A warehouse tug shows a red lamp on each side of its curved front panel. This lens covers the opening on the right, as seen from the front, with an LED board behind it.

1. The panel's outer face is a cylinder of 660 mm radius with an upright axis.
2. The opening has six corners. In mm across and up from the lens's datum on the panel they are (64, 8), (−64, 6), (−62, 2), (−38, 3), (32, −2) and (58, −5).
3. A dark trim strip begins 21 mm above the datum and must stay clear.
4. The lens goes on from outside, with no visible screws, and keeps dust out.
5. It must glow red and look red when off.
6. Indoor use, 5 to 40 °C, wiped clean now and then. There is no load beyond that.

Make 200 a year.

The lens is a thin shaped plate that must lie close on a curve. I cut it by laser from 2 mm red acrylic, which colours the light and needs no paint. At this volume a mould is not worth its cost.

A flat piece 148 mm long would stand 148² / (8 × 660) = 4 mm off the panel at its ends. Forced down cold, it would keep pulling at its bond. So it is bent hot over a form to the panel's 660 mm radius.

The outline follows the opening's slanted shape and overlaps it by about 3 mm at the narrowest places and up to 6.5 mm at the ends. That rim takes double-sided foam tape, which holds the lens, seals out dust and needs no screws. The corners are rounded to 1 mm.

The top edge reaches 11 mm above the datum, which leaves 10 mm to the trim strip.

The part in FreeCAD (millimetres):

```python
"""Right lens.

It is drawn in its place on the tug, whose front panel is called the fascia here: x runs to the right as seen from the front, y backwards, z up from the floor.
The lens's datum lies at x 119.1, y -24.9, z 190, where the panel faces 10.4 degrees to the right.
"""

import math
import FreeCAD as App
import Part
from FreeCAD import Vector

GA14 = 1.9
HALF = 200
SIDE_PLAY = 0.8  # between the front panel and the tug's frame, on each side
FASCIA_HALF = HALF + SIDE_PLAY + GA14
FASCIA_Z = (128, 243)
FASCIA_CORNER = -4
FASCIA_ANGLE = 16.5
FASCIA_R = 660
LENS_ARC, LENS_T = 10.4, 2
LENS_OUTLINE = [(74, 201), (-74, 199), (-65, 187), (-49, 186), (-39, 190), (31, 185), (40, 180), (60, 181)]


def tan(angle):
    return math.tan(math.radians(angle))


def outline(points):
    return Part.Face(Part.makePolygon(points + points[:1]))


def bow_centre(half, corner, angle, radius):
    return corner - half * tan(angle) + radius / math.cos(math.radians(angle))


FASCIA_CENTRE = bow_centre(FASCIA_HALF, FASCIA_CORNER, FASCIA_ANGLE, FASCIA_R)


def on_bow(centre, radius, arc):
    """The plane that touches a bowed face so many degrees right of the centre line: across, up, and outward."""
    turn = App.Rotation(Vector(0, 0, 1), arc) * App.Rotation(Vector(1, 0, 0), 90)
    out = turn.multVec(Vector(0, 0, 1))
    return App.Placement(Vector(0, centre, 0) + out * radius, turn)


def band(zs, arcs, t):
    """A strip t thick that lies on the fascia."""
    centre, up = Vector(0, FASCIA_CENTRE, 0), Vector(0, 0, 1)
    corners = [(FASCIA_R, zs[0]), (FASCIA_R + t, zs[0]), (FASCIA_R + t, zs[1]), (FASCIA_R, zs[1])]
    section = outline([Vector(0, FASCIA_CENTRE - r, z) for r, z in corners])
    section.rotate(centre, up, arcs[0])
    return section.revolve(centre, up, arcs[1] - arcs[0])


def prism(points, depth, radius):
    """An outline extruded by depth to both sides of XY, with its corners rounded."""
    solid = outline([Vector(x, y, -depth) for x, y in points]).extrude(Vector(0, 0, 2 * depth))
    return solid.makeFillet(radius, [e for e in solid.Edges if e.BoundBox.ZLength > depth])


lens = band(FASCIA_Z, (0, 2 * LENS_ARC), LENS_T)
lens = lens.common(prism(LENS_OUTLINE, 10, 1).transformed(on_bow(FASCIA_CENTRE, FASCIA_R, LENS_ARC).toMatrix()))

result = lens
Part.show(result)
```
